At a front corner of a robot vacuum, three bristle arms sweep dirt from the skirting board into the robot's path at 140 rpm. They need a common centre, which owners change with one screwdriver: it fits a hexagon shaft, 6.5 mm across flats, that ends 8.4 mm above the floor and takes an ST2.2 screw from below. Each arm's rubber sleeve is 4 mm wide and 2.8 mm high and starts 6.1 mm from the axis. The robot's underside is 13 mm up, the drive gives 0.15 N m at its peak, and hair and wet grit are common. Make 60,000 a year.

This is a wearing part, so it should be one cheap moulding. ABS is stiff enough and takes glue for the sleeves.

The hub fills the height from 6.8 to 12.4 mm above the floor, which leaves 0.6 mm under the robot. Its underside slopes up from 9 to 14 mm radius, so a cable or rug edge slides past.

Three slots, 4.1 mm wide and 3.2 mm deep, take the sleeves from above. Once the hub is fitted, the robot's underside closes them. Three pockets between the slots keep the walls even. Each pocket's sides run along the slots out to corners at (9.4, ±8.2), which makes the wall beside each slot 2 mm all along. With sides that ran straight to (11, ±6), this wall would grow to 4.5 mm near the rim, where ABS cools slowly and sinks. The pocket has corners there too, which keep the rim between 1.5 and 2.1 mm.

The hexagon socket is 6.6 mm across flats and grips 4 mm of the shaft. The shaft's six corners press square on the socket's flats, so their lever is only half a flat's width, 1.9 mm, and the peak torque presses each with 150 / (6 × 1.9) = 13 N. On a strip 4 mm long and only 0.5 mm wide that is 6.5 MPa, and ABS yields at about 40. At least 1.8 mm of plastic stands round the socket. Below it a floor of 1.6 mm takes the screw's head.

The part in FreeCAD (millimetres):

```python
"""Side brush hub."""

import math

import FreeCAD as App
import Part
from FreeCAD import Vector

DRAFT = 0.6
HEX_AF = 6.5
ORIGIN = Vector(0, 0, 0)
UP = Vector(0, 0, 1)


def box(x0, x1, y0, y1):
    return [(x0, y0), (x1, y0), (x1, y1), (x0, y1)]


def hexagon(across_flats):
    r = across_flats / 2 / math.cos(math.radians(30))
    return [(r * math.cos(math.radians(60 * i)), r * math.sin(math.radians(60 * i))) for i in range(6)]


def inset(points, distance):
    """A counterclockwise outline with its sides moved inwards."""
    moved = []
    for i, p in enumerate(points):
        before = (p - points[i - 1]).normalize()
        after = (points[(i + 1) % len(points)] - p).normalize()
        n1 = UP.cross(before)
        n2 = UP.cross(after)
        moved.append(p + (n1 + n2) * (distance / (1 + n1.dot(n2))))
    return moved


def pocket(outline, mouth, floor, draft=DRAFT):
    """An outline drawn from mouth to floor, narrowing by the draft on its way."""
    top = [Vector(x, y, mouth) for x, y in outline]
    narrowing = (mouth - floor) * math.tan(math.radians(draft))
    bottom = [p + Vector(0, 0, floor - mouth) for p in inset(top, narrowing)]

    loops = [top, bottom[::-1]]
    for i in range(len(top)):
        j = (i + 1) % len(top)
        loops.append([bottom[i], bottom[j], top[j], top[i]])
    faces = [Part.Face(Part.makePolygon(loop + loop[:1])) for loop in loops]
    return Part.Solid(Part.Shell(faces))


def turned(*profile):
    """A profile of (radius, height) revolved about the Z axis."""
    points = [Vector(r, 0, z) for r, z in profile]
    return Part.Face(Part.makePolygon(points + points[:1])).revolve(ORIGIN, UP, 360)


hub = turned((0, 6.8), (9, 6.8), (14, 8), (14.1, 9.2), (14, 12.4), (0, 12.4))

slot = pocket(box(6, 16, -2.05, 2.05), 12.4, 9.2)
cuts = [slot.rotated(ORIGIN, UP, angle) for angle in (0, 120, 240)]

recess = pocket([(5.6, -1.5), (9.4, -8.2), (11, -6), (12.4, 0), (11, 6), (9.4, 8.2), (5.6, 1.5)], 12.4, 9.2, 1)  # its sides run along the slots, for an even wall
cuts += [recess.rotated(ORIGIN, UP, angle) for angle in (60, 180, 300)]

for tool in cuts:
    hub = hub.cut(tool)

hub = hub.cut(pocket(hexagon(HEX_AF + 0.1), 12.6, 8.4))
hub = hub.cut(Part.makeCylinder(2.4 / 2, 3, Vector(0, 0, 6)))

result = hub.removeSplitter()
Part.show(result)
```
